- Carries a vacuum pump on a shelf. Filled, it weighs 295 N, acting roughly over the middle of its housing's foot. That middle is the datum, with x toward the motor.
- Housing foot: flat, 86 mm long, 162 mm wide, with M8 threads at x ±27, y ±33.
- Four bought rubber feet go underneath: 26 mm across, 12.5 mm high, with M5 studs.
- A worn shaft seal drips from a 6 mm hole at x −10, y 0. The drip must reach the shelf, where it is seen.
- Room above the foot's plane: 1 mm from x −43 to −56, 18 mm further forward, 10 mm behind the housing.
- Oil is drained into a dish under x −227.
- Greatest width 190 mm. Indoors, 7 to 40 °C, some oil.
- 3,000 a year.

All the weight comes in through the housing's foot, so the sheet must carry it out to the rubber feet. I use 2.5 mm S235, 300 × 170 mm, turret punched, bent and painted. The punch also forms the beads, in the same set-up as the holes.

The feet stand at x −137.5 and 122.5, y ±68. The front pair takes 139 N, 94.5 mm ahead of the housing, or 13 N·m. Lips 12.5 mm deep along both sides raise the second moment of area from 221 to about 2,400 mm⁴, and 13,100 N·mm ÷ 225 mm³ gives 58 MPa. They end 2.5 mm above the shelf, so only rubber touches it.

The ends have no lips. A bead 1.2 mm high stiffens each one between its feet. The front end stops 73 mm short of the drain, which leaves room for the dish. The drip hole is 9 mm, like the bolt holes, so one punch makes all five.

The model, in build123d:

```python
"""Base. z = 0 is its top; x = 0 is its middle, 3.5 mm ahead of the middle of the housing's foot.
BASE_BOLTS, WEEP and BASE_X count x from the housing's front face."""

from build123d import *

CLEAR = {3: 3.4, 4: 4.5, 5: 5.5, 6: 6.6, 8: 9}


def square(half_x, half_y, x=0, y=0):
    return [(x + i * half_x, y + j * half_y) for i, j in ((-1, -1), (1, -1), (1, 1), (-1, 1))]


def pair(x, y):
    return [(-x, y), (x, y)]


BODY_L = 86
WEEP = (33, 0)
BASE_BOLTS = square(27, 33, x=BODY_L / 2)
BASE_X, BASE_L, BASE_W, BASE_T, BASE_LIP, BASE_CORNER = 39.5, 300, 170, 2.5, 12.5, 5
BEADS = pair(130, 0)
BEAD = (18, 92, 8.5, 1.2)
FEET = square(130, 68, x=-4)
ABOVE = (Align.CENTER, Align.CENTER, Align.MIN)
BELOW = (Align.CENTER, Align.CENTER, Align.MAX)


def bore(plane, spots, d, depth):
    """Holes that go in against the plane's normal, or along it if depth is negative."""
    with Locations(plane), Locations(*spots):
        Cylinder(d / 2, abs(depth), align=BELOW if depth > 0 else ABOVE, mode=Mode.SUBTRACT)


BASE_HOLES = [(x - BASE_X, y) for x, y in (*BASE_BOLTS, WEEP)]

length, width, radius, rise = BEAD
with BuildPart() as base:
    with BuildSketch(Plane.YZ) as section:
        for inset, mode in ((0, Mode.ADD), (BASE_T, Mode.SUBTRACT)):
            with Locations((0, -2 * BASE_LIP)):
                RectangleRounded(BASE_W - 2 * inset, 4 * BASE_LIP - 2 * inset, 2 * BASE_T - inset, mode=mode)
    extrude(amount=BASE_L / 2, both=True)
    with BuildSketch(Plane.XZ):
        RectangleRounded(BASE_L, 2 * BASE_LIP, BASE_CORNER)
    extrude(amount=BASE_W, both=True, mode=Mode.INTERSECT)
    for z, mode in ((0, Mode.ADD), (-BASE_T, Mode.SUBTRACT)):
        for place in BEADS:
            for grow in (rise, 0):
                with BuildSketch(Plane.XY.offset(z + rise - grow)), Locations(place):
                    RectangleRounded(length + 2 * grow, width + 2 * grow, radius + grow)
            loft(ruled=True, mode=mode)
    bore(Plane.XY, BASE_HOLES, CLEAR[8], BASE_T)
    bore(Plane.XY, FEET, CLEAR[5], BASE_T)

result = base.part
```
